- Spacer between the outer rings of two bearings in a brush drive.
- Bearings: 6003, 17 × 35 × 10 mm, with 15 mm between their facing sides.
- They sit in an aluminium housing with a 34.99 mm bore. The inner bearing stops on a shoulder, the other is held by a circlip.
- Inside: a shaft collar 21.4 mm in diameter and 15 mm long turns at 200 rpm. The bearings' seals, up to 30 mm in diameter, must not be touched.
- Load: when the bearings are pushed in together, the push for the far one passes through this part; allow 1,000 N.
- Greased, closed space; −5 to 60 °C.
- Two per product, 200 a year.

Its length decides whether the bearings run free. At 15 mm it equals the shaft's collar, so inner and outer rings stand the same distance apart and the balls aren't forced sideways.

It is turned from 6061-T6 tube. The housing is aluminium too, so both grow alike with heat.

The outside is 34.9 mm, 0.09 mm under the housing's bore: it slides in by hand and still lies central. The bore is 31 mm, which keeps it off the seals and leaves almost 5 mm to the turning collar. The wall of about 2 mm has 200 mm² of section, so a 1,000 N push gives 5 MPa.

One outer edge has a 0.3 mm chamfer to enter the housing.

The part in build123d (millimetres):

```python
"""Brush sleeve."""

from build123d import *

BRUSH_UNIT = dict(shaft=17, bearing=35, width=10, ring=22.8, span=25, seal=30, clip=1.5, groove=37, barrel=44, flange=80, thick=10,  # 6003-2RS, DIN 472, DIN 3760
                  gear_pcd=56, gear_screw=4, mount_pcd=66, gear=70, gear_l=22, motor=90, motor_l=28, brake_l=0, ratio=10)
SLEEVE_WALL = 2


def outline(points, plane=Plane.XZ):
    """A closed sketch through points; a third number rounds that corner."""
    with BuildSketch(plane) as sketch:
        with BuildLine():
            Polyline(*[p[:2] for p in points], close=True)
        make_face()
        for x, y, radius in (p for p in points if len(p) > 2):
            fillet(sketch.vertices().sort_by_distance((x, y, 0))[0], radius)
    return sketch.sketch


def spun(points):
    """A plain piece of revolution, from its (r, z) profile."""
    with BuildPart() as piece:
        revolve(outline(points), Axis.Z)
    return piece.part


def sleeve_sizes(unit):
    """Between the outer rings, as long as the shaft's collar: bore, outside and length."""
    return unit["bearing"] - 2 * SLEEVE_WALL, unit["bearing"] - 0.1, unit["span"] - unit["width"]


unit = BRUSH_UNIT

inner, outer, length = sleeve_sizes(unit)

result = spun([(inner / 2, 0), (outer / 2 - 0.3, 0), (outer / 2, 0.3), (outer / 2, length), (inner / 2, length)])
```
